Each column of a robot portal stands on a plate that we anchor to the concrete before the column arrives. Please design that plate; we need 100 a year.

Take the column's centre as the datum. The column's foot is 520 mm square, its corners rounded to a 10 mm radius, with eight M20 bolts: four at the corners of a 430 mm square and four on the centre lines, 215 mm out. They go in from above and reach 22 mm below the foot. Concrete screws of drill size 16, with 30 mm flanged heads, hold the plate down, and must be reachable with the column standing. Each foot presses down with 8.6 kN, and a robot crash can tip it with up to 15 kN·m. An M5 earth screw must stay reachable too. The hall is dry, and the floor may not be drilled more than 310 mm to either side of the column's centre lines.

The bolts go in from above and nothing can be reached underneath, so the plate itself carries the threads. At 25 mm thick it takes the 22 mm of bolt and keeps the ends off the concrete.

The concrete screws must lie outside the 520 mm foot. Four 20 mm holes on a 564 mm square put their heads about 20 mm clear of its corners. A tipping moment of 15 kN·m then pulls each of two screws with 15/0.564/2 = 13 kN, less some 2 kN of dead weight; the screw maker's rating for the floor must cover that. A 620 mm square leaves 18 mm of steel outside each hole.

S235 is cut by laser, and the holes are drilled in a jig. The corners have a 10 mm radius and the edges a 0.3 mm chamfer, for hands and paint. The M5 earth thread sits 285 mm out, beside the foot.

The part in build123d (millimetres):

```python
"""Floor plate."""

import math
from collections import namedtuple
from build123d import *

Holes = namedtuple("Holes", "face spots d depth kind sink pitch", defaults=("drill", None, None))
WAYS = {"+X": (1, 0, 0), "-X": (-1, 0, 0), "+Y": (0, 1, 0), "-Y": (0, -1, 0), "+Z": (0, 0, 1), "-Z": (0, 0, -1)}


def facing(way, x=0, y=0, z=0):
    """The plane through a point that looks along an axis."""
    return Plane((x, y, z), x_dir=(0, 1, 0) if way[1] == "X" else (1, 0, 0), z_dir=WAYS[way])


def polar(r, angle, x=0, y=0):
    return x + r * math.cos(math.radians(angle)), y + r * math.sin(math.radians(angle))


def circle_of(pcd, n, start=0):
    return [polar(pcd / 2, start + 360 * k / n) for k in range(n)]


def corners(a, b, x=0, y=0):
    return [(x + i * a / 2, y + j * b / 2) for i, j in ((1, 1), (-1, 1), (-1, -1), (1, -1))]


PITCH = {3: 0.5, 4: 0.7, 5: 0.8, 6: 1, 8: 1.25, 10: 1.5, 12: 1.75, 16: 2, 20: 2.5}
TAP_DRILL = {3: 2.5, 4: 3.3, 5: 4.2, 6: 5, 8: 6.8, 10: 8.5, 12: 10.2, 16: 14, 20: 17.5}
LEAD = 0.5  # lead-in of seats and spigots
EDGE_BREAK = 0.3  # cut edges that lie open to the hand are dressed to this chamfer at the bench, before painting


def earth_tap(face, x, y, depth=7):
    return Holes(face, [(x, y)], 5, depth, "tap")


FLOOR_PLATE = 620
FLOOR_T = 25
ANCHOR_SQUARE = 430
ANCHORS = corners(ANCHOR_SQUARE, ANCHOR_SQUARE) + circle_of(ANCHOR_SQUARE, 4)
FLOOR_TAPS = Holes(facing("+Z", z=FLOOR_T), ANCHORS, 20, FLOOR_T, "tap")
FLOOR_ANCHOR_SQUARE = 564
ANCHOR_HOLE = {12: 16, 16: 20}
FLOOR_HOLES = Holes(FLOOR_TAPS.face, corners(FLOOR_ANCHOR_SQUARE, FLOOR_ANCHOR_SQUARE), ANCHOR_HOLE[16], FLOOR_T)
FLOOR_EARTH_TAP = earth_tap(FLOOR_TAPS.face, 285, -150, 10)
DOWEL_SLOT = 2
DOWN = (Align.CENTER, Align.CENTER, Align.MAX)
CUT = Mode.SUBTRACT


def tap_drill(holes):
    return holes.d - holes.pitch if holes.pitch else TAP_DRILL[holes.d]


def tap_run(holes):
    """How far the tap drill goes past the thread."""
    return 3 * (holes.pitch or PITCH[holes.d])


def slot_ends(holes):
    spot = Vector(holes.spots[-1])
    return [spot + spot.normalized() * end * DOWEL_SLOT / 2 for end in (1, -1)]


def drill(*patterns):
    for holes in patterns:
        if holes.kind == "dowel":
            with BuildSketch(holes.face) as slot:
                SlotCenterPoint(holes.spots[-1], slot_ends(holes)[0], holes.d)
            extrude(slot.sketch, amount=-holes.depth, mode=CUT)
            holes = holes._replace(spots=holes.spots[:-1])
        if not holes.spots:
            continue
        with Locations(*(Location(holes.face) * Pos(x, y) for x, y in holes.spots)):
            Cylinder(holes.d / 2, holes.depth, align=DOWN, mode=CUT)
            if holes.kind == "tap":
                Cylinder(tap_drill(holes) / 2, holes.depth + tap_run(holes), align=DOWN, mode=CUT)
            if holes.kind == "bore":
                Cone(holes.d / 2, holes.d / 2 + LEAD, LEAD, align=DOWN, mode=CUT)
            if holes.sink:
                Cylinder(holes.sink[0] / 2, holes.sink[1], align=DOWN, mode=CUT)
            if holes.kind == "jig":
                with Locations((0, 0, -holes.sink[1])):
                    Cone(0, holes.sink[0] / 2, holes.sink[0] / 2 / math.tan(math.radians(59)), align=DOWN, mode=CUT)


def break_edges(piece):
    """Chamfers the outline at both ends of an extrusion."""
    levels = piece.edges().group_by(Axis.Z)
    chamfer(levels[0] + levels[-1], EDGE_BREAK)


def plate(w, h, t, *patterns, r=0, dressed=False):
    with BuildPart() as piece:
        with BuildSketch():
            RectangleRounded(w, h, r) if r else Rectangle(w, h)
        extrude(amount=t)
        if dressed:
            break_edges(piece)
        drill(*patterns)
    return piece.part


result = plate(FLOOR_PLATE, FLOOR_PLATE, FLOOR_T, FLOOR_TAPS, FLOOR_HOLES, FLOOR_EARTH_TAP, r=10, dressed=True)
```
